- Finishes the hole in a drone's moulded cover where the tether plugs in. It carries no load; the socket is fixed to the housing below.
- Datum: the floor of the cover's recess, mm up.
- Recess: 33.6 across, 0.7 deep. The hole through its floor is 25.6 across, and the floor 2.5 thick.
- The tether's nut, 20 across, must pass through the middle and turn freely.
- Four slots, 5 wide, run through the recess floor out to its edge. Air leaves through them as the hull floods, so they must not be sealed off.
- Wet with salt water, handled at every dive; 2,000 a year.

The nut sets the inside: a 21 mm well leaves 0.5 mm all round it, and a small chamfer at the top guides it in. I turn the collar from 6061 in one chucking and anodise it, since a metal nut brushes this edge at every dive.

Outside, a neck 25 mm across and 1.8 mm long centres it in the cover's hole without reaching through the floor. The rim is 33 mm across and 1.5 mm thick, so it stands 0.8 mm proud of the cover. It leaves a 0.3 mm gap to the recess, and the air from the four slots escapes there. With no load to carry, it is simply glued down between the slots.

The part in CadQuery (millimetres):

```python
"""Tether collar. A rim in the cover, round the socket. It carries no load."""

import cadquery as cq

COLLAR_D = 33
COLLAR_NECK = 25
COLLAR_WELL = 21


def collar_contours():
    r, neck, low, high = COLLAR_D / 2, COLLAR_NECK / 2, -1.8, 1.5
    outside = [(neck - 0.4, low), (neck, low + 0.4), (neck, 0), (r, 0), (r, high - 0.5), (r - 0.5, high)]
    return outside, [(COLLAR_WELL / 2, low), (COLLAR_WELL / 2, high - 0.3), (COLLAR_WELL / 2 + 0.3, high)]


outside, inside = collar_contours()
collar = (
    cq.Workplane("XZ")
    .polyline([*outside, *inside[::-1]])
    .close()
    .revolve(360, (0, 0, 0), (0, 1, 0))
)

result = collar
```
